A survey vehicle carries exchangeable instruments on a flat deck at its bow. Five a year, in sea water.

Datum: centreline, x forward from the vehicle's middle, y to port. All screws are M6.

- Keel beam below, 100 mm wide: holes at x = 445 and 720, y = ±30. Its slot for a thruster's downward jet, from a propeller of about 190 mm, is centred on x = 553.
- Hull skin ends at x = 425.
- Hanging below, each on a 56 mm square: sonar, 4.8 kg, at (690, 160); camera, 3.9 kg, at (635, −185).
- Lamp clamps below: x = 780 and 822, y = ±16.
- Profiler on top, 4.7 kg: clamps at x = 465 and 590, y = 280 ± 16, its centre at x = 340.
- The sonar's lead comes down through the deck near (545, 160).

Everything bolts to one plane, so a flat 6 mm plate of 6061-T6, laser cut and anodised, is enough. New instruments then need only new holes.

The outline starts at x = 428, 3 mm ahead of the skin, and reaches 840. It spans y = −235 to 315, follows the instruments and has 20 mm corners. A 200 mm hole over the beam's slot frees the jet. A window of 130 × 100 mm passes the sonar's lead.

The profiler decides the thickness. Its centre lies 125 mm behind the aft clamp, so that clamp presses down with twice its weight, 92 N, while the front one pulls up. The strip between jet hole and aft edge is 38 mm wide at the beam's edge. Even if it carried this alone, it would see 92 × 230 / (38 × 6² / 6) = 93 MPa, a third of yield.

All twenty holes are 6.6 mm and plain, with no threads to wear when instruments change.

CAD program (FreeCAD, mm):

```python
"""Payload deck."""

import FreeCAD as App
import Part
from FreeCAD import Vector

CLEAR = {3: 3.4, 4: 4.5, 5: 5.5, 6: 6.6, 8: 9, 16: 16.5}
BEAM_SCREW_Y = 30
RAIL_HOLES = (445, 670, 720)
JET_X, JET_R = 553, 100  # the bow heave thruster blows through keel beam and payload deck
INSTRUMENT_SQUARE = 56
HOOP_BOLT = 16
DECK_OUTLINE = [(428, -125), (590, -235), (680, -235), (840, -35), (840, 35), (735, 205), (615, 315), (428, 315)]
DECK_WINDOW_AT, DECK_WINDOW = (545, 190), (130, 100)
PAYLOAD_DECK_T = 6
SONAR_AT = (690, 160)
POD_CAMERA_AT = (635, -185)
BOTTLE_Y = 280
BOTTLE_CLAMP_XS = (465, 590)
BOW_LAMP_CLAMP_XS = (780, 822)
BOTH = (-1, 1)


def corners(x, y):
    return [(i * x, j * y) for i in BOTH for j in BOTH]


def square(side):
    return corners(side / 2, side / 2)


DECK_RAIL_BOLTS = [(x, s * BEAM_SCREW_Y) for x in (RAIL_HOLES[0], RAIL_HOLES[-1]) for s in BOTH]
DECK_TOP_BOLTS = [(x + u, y + v) for x, y in (SONAR_AT, POD_CAMERA_AT) for u, v in square(INSTRUMENT_SQUARE)] + [(x, s * HOOP_BOLT) for x in BOW_LAMP_CLAMP_XS for s in BOTH]
DECK_UNDER_BOLTS = [(x, BOTTLE_Y + s * HOOP_BOLT) for x in BOTTLE_CLAMP_XS for s in BOTH]


def round_corners(solid, radius):
    """Fillet the upright edges of a plate."""
    return solid.makeFillet(radius, [e for e in solid.Edges if e.BoundBox.ZLength > 1])


def make_payload_deck():
    points = [Vector(x, y, 0) for x, y in DECK_OUTLINE]
    outline = Part.Face(Part.makePolygon(points + points[:1]))
    plate = round_corners(outline.extrude(Vector(0, 0, PAYLOAD_DECK_T)), 20)

    # the cutters stand 1 mm proud of both faces
    depth = PAYLOAD_DECK_T + 2
    jet = Part.makeCylinder(JET_R, depth, Vector(JET_X, 0, -1))
    (x, y), (length, width) = DECK_WINDOW_AT, DECK_WINDOW
    window = round_corners(Part.makeBox(length, width, depth, Vector(x - length / 2, y - width / 2, -1)), 20)
    bolts = [Part.makeCylinder(CLEAR[6] / 2, depth, Vector(x, y, -1)) for x, y in DECK_RAIL_BOLTS + DECK_TOP_BOLTS + DECK_UNDER_BOLTS]
    return plate.cut([jet, window] + bolts)


result = make_payload_deck()
Part.show(result)
```
